When a locked air clamp has no air, someone opens it by striking a plunger at the end of its head. This part is what the mallet or the palm meets.

- Plunger stem: 7.9 mm diameter, end chamfered 0.5 mm. At rest it stands 16.5 mm out of its guide.
- Guide: a steel cylinder of 18 mm with an 8 mm bore and a flat end face.
- The plunger may travel 12 mm; this part must then stop it against the guide.
- Force up to about 1 kN, given as blows. The part must stay on the stem.
- Room: 20 mm diameter, and 10 mm beyond the stem's end.
- Weld spatter around it; 3,000 a year.

The stem stands out 16.5 mm and may move 12 mm, so the seat is 4.5 mm deep. The stem's end rests on the seat's floor, and a blow goes straight into the plunger instead of through the press fit. The seat is 7.86 mm, 0.04 mm tight, and that alone holds the button.

At 14 mm diameter the button overlaps the guide by 3 mm all round its bore. That ring of about 98 mm² lands at 10 MPa under 1 kN. The height of 7 mm leaves 2.5 mm of steel over the stem.

It is turned from quenched and tempered 42CrMo4, which takes mallet blows without further hardening, and is then blackened. The outer edge has a 2 mm radius for the hand.

CAD program (CadQuery, mm):

```python
"""Release button. Pressed home on the plunger; under the mallet it ends on the guide.

z = 0 is the face that lands on the guide, and z points away from the guide.
"""

import cadquery as cq

PIN_PRESS = 0.04
PIN_LEAD = 0.3
STEM_D = 8
PLUNGER_PLAY = 0.1
BUTTON_D, BUTTON_T, BUTTON_SEAT, BUTTON_R = 14, 7, 4.5, 2

STEM = STEM_D - PLUNGER_PLAY

button = (
    cq.Workplane("XY")
    .circle(BUTTON_D / 2)
    .extrude(BUTTON_T)
    .faces(">Z")
    .edges()
    .fillet(BUTTON_R)
    .faces("<Z")
    .workplane()
    .hole(STEM - PIN_PRESS, BUTTON_SEAT)
    .faces("<Z")
    .edges(cq.selectors.RadiusNthSelector(0))
    .chamfer(PIN_LEAD)
)

result = button
```
